Room light must not creep in beside a camera lens that enters a dark cabinet from above. This ring surrounds the lens and holds a foam seal against it.

- Lens: 29 mm across, upright. It is lowered in from above together with its hood and may sit up to 1 mm off centre.
- Seat: a flat metal plate with a 38 mm bore round the lens and three M3 threads at 25 mm radius, 120° apart.
- Seal: a foam ring, 38 mm outside, 26 mm inside and 6.5 mm high. It sticks to this part's underside and hangs in the plate's bore.
- Room: the lens's setting rings start 13 mm above the plate and must stay free. A column stands 39 mm behind the axis.
- Loads: only the foam's light pressure.
- Black to the eye and to the camera; wiped with water and 70% ethanol.
- 300 a year.

Everything here is round about one axis, so the collar is turned from 6061 aluminium in two chuckings. Its three screw holes are drilled in a jig, and it is anodised black.

The bore is 32 mm. That leaves 1.5 mm all round the lens, enough for its 1 mm of error, and still gives the foam a 3 mm land out to its 38 mm rim. The foam itself closes the gap.

A neck that rises to 7 mm above the plate shades the gap from light that comes in at a slant, and ends 6 mm below the lens's setting rings. Its wall is 1.5 mm, which is ample since nothing loads it.

The flange is 60 mm across and 3 mm thick. The M3 heads, 5.7 mm wide at 25 mm radius, stay 2 mm inside its rim. A 3 mm radius joins neck and flange, so a cloth finds no sharp corner, and it ends 1.6 mm short of the heads.

The part in FreeCAD (millimetres):

```python
"""Lens collar."""

import math

import FreeCAD as App
import Part
from FreeCAD import Vector

M3_CLEAR = 3.4
COLLAR_D, COLLAR_FLANGE, COLLAR_NECK, COLLAR_HIGH, COLLAR_BORE, COLLAR_BLEND, COLLAR_SCREW_R = 60, 3, 35, 7, 32, 3, 25
COLLAR_HOLES = [
    Vector(COLLAR_SCREW_R * math.cos(math.radians(a)), COLLAR_SCREW_R * math.sin(math.radians(a)), 0)
    for a in (0, 120, 240)
]


def holes(places, d, depth=12):
    return [Part.makeCylinder(d / 2, 2 * depth, place - Vector(0, 0, depth)) for place in places]


r, neck, bore = COLLAR_D / 2, COLLAR_NECK / 2, COLLAR_BORE / 2

# Half section in the XZ plane, with the blend between flange and neck
blend_start = Vector(neck + COLLAR_BLEND, 0, COLLAR_FLANGE)
blend_end = Vector(neck, 0, COLLAR_FLANGE + COLLAR_BLEND)
reach = COLLAR_BLEND * (1 - math.sqrt(0.5))
blend_mid = Vector(neck + reach, 0, COLLAR_FLANGE + reach)

outline = Part.makePolygon([
    blend_end,
    Vector(neck, 0, COLLAR_HIGH),
    Vector(bore, 0, COLLAR_HIGH),
    Vector(bore, 0, 0),
    Vector(r, 0, 0),
    Vector(r, 0, COLLAR_FLANGE),
    blend_start,
])
blend = Part.Arc(blend_start, blend_mid, blend_end).toShape()
profile = Part.Face(Part.Wire(outline.Edges + [blend]))

collar = profile.revolve(Vector(0, 0, 0), Vector(0, 0, 1), 360)
collar = collar.cut(holes(COLLAR_HOLES, M3_CLEAR))

result = collar
Part.show(result)
```
